Inside a small quadcopter, the main circuit board lies over a battery that slides in from the tail. This part separates them: it roofs the battery bay and carries the board. Datum: floor under the craft's middle, x right, y forward, z up, in mm.

- It rests on the shell at z 31.2. Side walls limit it to x ±16 at the waist and ±14 at the tail, y -47 to 38. Ahead of y 28, parts of the front arms' pivots leave it only x ±11.4. From y -27.4 to -23.4 the rear arms' wires climb past it, just outside x ±15.4.
- Ribs of the upper shell come down to z 32.3 at (±15, -8) and (±9.5, -44).
- Battery: top at z 30.4. The bay's inner walls are at x ±14.4.
- Board: underside at z 35.6, with 2.0 holes at (±8.3, 33), above shell bosses that end at z 31.2, and 1.6 holes at (±11, -11).
- A power switch stands on the board at (0, 6.4), and fingers press it hard.
- A battery plug hangs from the board, x ±4, y 20.9 to 31.5 with its blades, down to z 24.5.
- Make 100,000 a year.

A flat 1.1 mm ABS moulding does this, with everything on it drawn up or down so that the mould simply opens.

Four runners under the plate reach down to z 30.55, which leaves the battery 0.15 mm. Their rear ends are ramped over 3 mm, so the pack doesn't catch as it slides in. The outer pair runs just inside the bay's walls and so locates the tray.

On top, spacers 3.3 mm high lift the board to its level. The front two are hollow: one long screw each passes through board and tray into the shell and holds both. Further back, the upper shell's ribs hold the tray down. The rear two take short screws of their own.

A finger on the switch would bend the board between its screws, so a post stands right under the switch. An opening 8.4 mm wide lets the battery plug through. The plate also has six round holes and a long slot.

The model, in build123d:

```python
"""Board tray. Roof of the battery bay, which carries the main board"""

import math
from collections import namedtuple
from build123d import *

WALL = 1.2  # lower shell and covers
SKIN = 1.3  # upper shell and nose cover
THIN = 1.1  # the tray's plate, and the battery's lid
DRAFT = 1.0
RIB_DRAFT = 0.6
Screw = namedtuple("Screw", "d pilot clear head high boss bore")
SHELL_SCREW = Screw(1.7, 1.35, 2.0, 3.2, 1.4, 3.6, 3.6)
SMALL_SCREW = Screw(1.4, 1.1, 1.6, 2.7, 1.15, 2.9, 2.9)
PILOT_DEEP = 6.6
TUB_Z = 14.3  # underside of the battery bay
BAY_Z = TUB_Z + WALL
LEDGE_Z = 30  # underside of the shell's ledge, one wall below the tray
SEAM_Z = LEDGE_Z + WALL
WAIST = 17.3
SPINE = 15.3  # half width of the body at the tail
STEP_Y = -14.8  # where the tray first narrows toward the tail
TUB_HALF = 15.6
BUTTON_Y = 6.4
BOARD_Z = 35.6
BOARD_FRONT_SCREW, BOARD_REAR_SCREW = (8.3, 33), (11, -11)
TRAY_TAIL_Y = -45
FENCE_Y = -29
PLUG_Y = 28.6
PLUG_X = 0
PACK_Z = (BAY_Z + 0.1, 29.3)
RUNNER_Z = PACK_Z[1] + THIN + 0.15  # the runners that roof the bay


def slope(degrees):
    return math.tan(math.radians(degrees))


def whole(half):
    """Both halves of an outline whose right half is given."""
    return [*half, *[(-c[0], *c[1:]) for c in reversed(half)]]


def pair(solid):
    return [solid, solid.mirror(Plane.YZ)]


def outline(corners, inset=0.0, z=0.0):
    """A closed wire through corners (x, y, radius), listed anticlockwise, moved inward by inset."""
    points, turns = [Vector(c[0], c[1], z) for c in corners], []
    for k, (point, corner) in enumerate(zip(points, corners)):
        a, b = (point - points[k - 1]).normalized(), (points[(k + 1) % len(points)] - point).normalized()
        half = math.atan2(a.cross(b).Z, a.dot(b)) / 2
        inward, way = Vector(-(a + b).Y, (a + b).X).normalized(), math.copysign(1, half)
        point += inward * (inset / math.cos(half))
        r = max(corner[2] - way * inset, 0.2) if len(corner) > 2 and corner[2] else 0
        reach = r * math.tan(abs(half))
        turns.append((point - a * reach, point + inward * (way * r * (1 / math.cos(half) - 1)), point + b * reach))
    edges = []
    for this, after in zip(turns, turns[1:] + turns[:1]):
        if (this[2] - this[0]).length > 1e-6:
            edges.append(Edge.make_three_point_arc(*this))
        if (after[0] - this[2]).length > 1e-6:
            edges.append(Edge.make_line(this[2], after[0]))
    return Wire(edges)


def prism(corners, z0, z1, inset=0.0, draft=DRAFT, true_at=None, on=Plane.XY):
    """An outline drawn from z0 to z1, narrowing that way by its draft. It has its given size at z0, or at true_at."""
    way, level = math.copysign(1, z1 - z0), z0 if true_at is None else true_at
    if not draft:
        return on * Solid.extrude(Face(outline(corners, inset, z0)), (0, 0, z1 - z0))
    return on * Solid.make_loft([outline(corners, inset + (z - level) * way * slope(draft), z) for z in (z0, z1)], ruled=True)


def along(profile, x0, x1):
    """A profile in y and z, drawn along x."""
    return Solid.extrude(Face(Wire.make_polygon([(x0, y, z) for y, z in profile])), (x1 - x0, 0, 0))


def peg(x, y, z0, z1, d, draft=RIB_DRAFT):
    """A round boss or hole, d across at z0 and narrowing toward z1; a negative draft widens it."""
    base, high = Plane((x, y, z0), x_dir=(0.6, 0.8, 0), z_dir=(0, 0, z1 - z0)), abs(z1 - z0)
    return Solid.make_cone(d / 2, d / 2 - high * slope(draft), high, base) if draft else Solid.make_cylinder(d / 2, high, base)


def screw_boss(screw, x, y, tip, root):
    return peg(x, y, tip, root, screw.boss, -RIB_DRAFT)


def pilot(screw, x, y, mouth, floor):
    return peg(x, y, mouth, min(max(floor, mouth - PILOT_DEEP), mouth + PILOT_DEEP), screw.pilot + 0.07)


def tray_plan():
    edge = WAIST - SKIN - 0.25
    fence, tail = TUB_HALF - 0.4, SPINE - SKIN - 0.3
    return whole([(tail, TRAY_TAIL_Y, 3), (tail, FENCE_Y - 7, 5), (fence, FENCE_Y, 1), (fence, STEP_Y - 1, 1), (edge, STEP_Y + 1, 1), (edge, 25, 1), (11, 27, 1), (11, BOARD_FRONT_SCREW[1] + 3.2, 2)])


top = SEAM_Z + THIN
with BuildPart() as tray:
    add(prism(tray_plan(), SEAM_Z, top, draft=0))
    for x, start, end in ((5.5, TRAY_TAIL_Y + 0.2, 19), (TUB_HALF - WALL - 0.65, FENCE_Y, 24)):  # ramped runners over the battery; the outer pair locates the tray
        add(pair(along([(start, SEAM_Z), (start + 3, RUNNER_Z), (end, RUNNER_Z), (end, SEAM_Z)], x - 0.5, x + 0.5)))
    add(pair(peg(*BOARD_FRONT_SCREW, BOARD_Z, top - 0.5, SHELL_SCREW.clear + 2, -DRAFT)) + pair(screw_boss(SMALL_SCREW, *BOARD_REAR_SCREW, BOARD_Z, top - 0.5)))
    add(pair(peg(*BOARD_FRONT_SCREW, BOARD_Z + 1, SEAM_Z - 1, SHELL_SCREW.clear + 0.1)) + pair(pilot(SMALL_SCREW, *BOARD_REAR_SCREW, BOARD_Z + 1, top - 0.2)), mode=Mode.SUBTRACT)
    add(peg(0, BUTTON_Y, BOARD_Z, top - 0.5, 2.4, -DRAFT))  # props the board under the button
    with BuildSketch(Plane.XY.offset(SEAM_Z)):
        with Locations((PLUG_X, PLUG_Y + 3)):
            Rectangle(8.4, 11.2, align=(Align.CENTER, Align.MAX))
        with Locations((0, 7)):
            with GridLocations(19.4, 10, 2, 3):
                Circle(2.5)
        with Locations((0, (TRAY_TAIL_Y + STEP_Y) / 2 + 2)):
            SlotOverall(26, 6, rotation=90)
    extrude(amount=THIN, mode=Mode.SUBTRACT)

result = tray.part
```
